A tilting motor sits ahead of a foam wing, on a servo held between an upper and a lower shell. You have the lower one.

Datum: x aft from the tilt axis, y from the nacelle's middle, z up from the wing's chord plane. The servo is 18 mm wide, ends at x = 26, has its underside at z = -2, and takes M2 screws from below at x = 21, y = ±5.5. The wing's leading edge is at x = 48, with an 18 mm notch back to x = 68. The wing's section at y = 0 is a four-digit aerofoil of 161 mm chord, 9.5% thick, with 2.5% camber at 40% of the chord, and a wedge added that makes the trailing edge 3 mm thick. Toward the tip (+y) the leading edge runs aft at 5 degrees and the trailing edge forward at 8.25. Two 5 mm posts of the upper shell come down through the wing at x = 75, y = ±11.5, end at z = -4.2, and take 2.2 mm screws. The shells meet at z = 0. A speed controller, 27 x 13 x 4.5 mm, lies inside at x = 48 and needs cooling air. Three 1.3 mm motor wires must leave just behind the servo.

Thrust is 5.4 N, forward or up. 300 a year.

The shell has to follow a wing's skin, hold a servo and house electronics, so sintered PA12 with 1.2 mm walls is the natural choice at 300 a year.

In front it's a tray 20.6 mm wide under the servo. Behind that the floor slopes down about 8 degrees, which makes room for the controller below the wing's notch. Further back a saddle up to 34 mm wide lies on the lower skin and spreads the load over the foam. Two bosses meet the upper shell's posts, so the screws clamp nylon on nylon and don't crush the wing.

A 16 x 7 mm oval vent opens under the controller. A slot 4.4 mm wide lets the motor wires out in a loop.

With the thrust upward and half of it on this shell, the moment just behind the servo is 2.7 x 28 = 76 N mm. The shallow channel there, less the slot, has about 6 mm³: 13 MPa, safe for nylon.

The model, in CadQuery:

```python
"""Nacelle bottom right. Here x counts from the aircraft's nose and y from its middle: the brief's datum lies at x = 95, y = 125, and z is the same."""

import math
import cadquery as cq

SKIN = 1.2  # wall of the sintered and printed shells
GLUE = 0.1  # play on each side of the servo
M2_CLEAR = 2.4
TAPPING_CLEAR = 2.6
WING_LE = 132
WING_TE = 322
LE_SWEEP = 5
TE_SWEEP = 8.25
WING_THICKNESS, WING_CAMBER = 0.095, 0.025
TE_THICKNESS = 3
NACELLE_Y = 125
TILT_X = 95
TILT_SERVO = (32, 12, 18)
TILT_SCREWS = (21, 5.5)
POST_X = 170
POST_Y = 11.5
POST_D = 5
SADDLE = [(135, 17), (173, 17), (185, 8)]
ARM_OUTSIDE = [(111, -3.2), (123, -3.2), (157, -8.2), (168, -8.2), (180, -6), (180, 13), (164, 13), (123, 11.2), (111, 11.2)]  # from the side
ARM_INSIDE = [(110, -2), (123, -2), (157, -7), (164, -7), (164, 11.8), (123, 10), (110, 10)]
POST_FOOT = -4.2
ESC_X = 143
ESC_VENT = (16, 7)


def cos(degrees):
    return math.cos(math.radians(degrees))


def tan(degrees):
    return math.tan(math.radians(degrees))


def skin_height(s, chord, thickness, camber, side):
    """Height of the upper (1) or lower (-1) skin of a four-digit aerofoil at the share s of its chord."""
    half = 5 * thickness * chord * (0.2969 * s**0.5 - 0.126 * s - 0.3516 * s**2 + 0.2843 * s**3 - 0.1036 * s**4) + s * TE_THICKNESS / 2
    return camber * chord * (1 - ((s - 0.4) / (0.4 if s < 0.4 else 0.6)) ** 2) + side * half


def aerofoil(y, nose, tail, thickness, camber=0, grow=0):
    shares = [(1 - cos(13 * k)) / (1 - cos(13 * 12)) for k in range(-12, 13)]
    points = [cq.Vector(nose + s * (tail - nose), y, skin_height(s, tail - nose, thickness, camber, 1 if k > 12 else -1)) for k, s in enumerate(shares)]
    ways = [(points[min(k + 1, 24)] - points[max(k - 1, 0)]).normalized() for k in range(25)]
    points = [p + cq.Vector(-way.z, 0, way.x) * grow for p, way in zip(points, ways)]
    return cq.Wire.assembleEdges([cq.Edge.makeSpline(points, parameters=list(range(25))), cq.Edge.makeLine(points[-1], points[0])])


def wing_edges(y):
    return WING_LE + y * tan(LE_SWEEP), WING_TE - y * tan(TE_SWEEP)


def wing_section(y, grow=0):
    nose, tail = wing_edges(y)
    return aerofoil(y, nose, tail, WING_THICKNESS, WING_CAMBER, grow=grow)


def wing_form(inner, outer, grow=0):
    return cq.Solid.makeLoft([wing_section(inner, grow), wing_section(outer, grow)], True)


half = TILT_SERVO[2] / 2 + GLUE
middle = cq.Workplane("XZ", origin=(0, NACELLE_Y, 0))
posts = [(POST_X, NACELLE_Y + y) for y in (-POST_Y, POST_Y)]
screws = [(TILT_X + TILT_SCREWS[0], NACELLE_Y + y) for y in (-TILT_SCREWS[1], TILT_SCREWS[1])]

# saddle around the wing, and the arm in front of it
shell = (
    cq.Workplane("XY", origin=(0, NACELLE_Y, -25))
    .polyline(SADDLE + [(x, -y) for x, y in reversed(SADDLE)])
    .close()
    .extrude(50)
    .edges("|Z")
    .fillet(4)
    .intersect(wing_form(NACELLE_Y - 25, NACELLE_Y + 25, SKIN))
    .union(middle.polyline(ARM_OUTSIDE).close().extrude(half + SKIN, both=True))
    .cut(wing_form(NACELLE_Y - 30, NACELLE_Y + 30))
    .cut(middle.polyline(ARM_INSIDE).close().extrude(half, both=True))
)

# bottom half
shell = shell.intersect(cq.Workplane("XY", origin=(POST_X, NACELLE_Y, -25)).box(200, 100, 50))

# screws
shell = (
    shell.cut(cq.Workplane("XY").pushPoints(screws).circle(M2_CLEAR / 2).extrude(-10))
    .union(cq.Workplane("XY", origin=(0, 0, ARM_OUTSIDE[2][1])).pushPoints(posts).circle(POST_D / 2).extrude(POST_FOOT - ARM_OUTSIDE[2][1]))
    .cut(cq.Workplane("XY").pushPoints(posts).circle(TAPPING_CLEAR / 2).extrude(-10))
)

# the motor's wires leave by the slot, and the vent bares the controller to the slipstream
slot = (
    cq.Workplane("XY", origin=(ARM_INSIDE[1][0] + 1.75, NACELLE_Y, 0))
    .rect(10.5, 4.4)
    .extrude(-10)
    .edges("|Z")
    .fillet(2)
)
vent = cq.Workplane("XY", origin=(ESC_X, NACELLE_Y, 0)).slot2D(*ESC_VENT).extrude(-10)

result = shell.cut(slot).cut(vent)
```
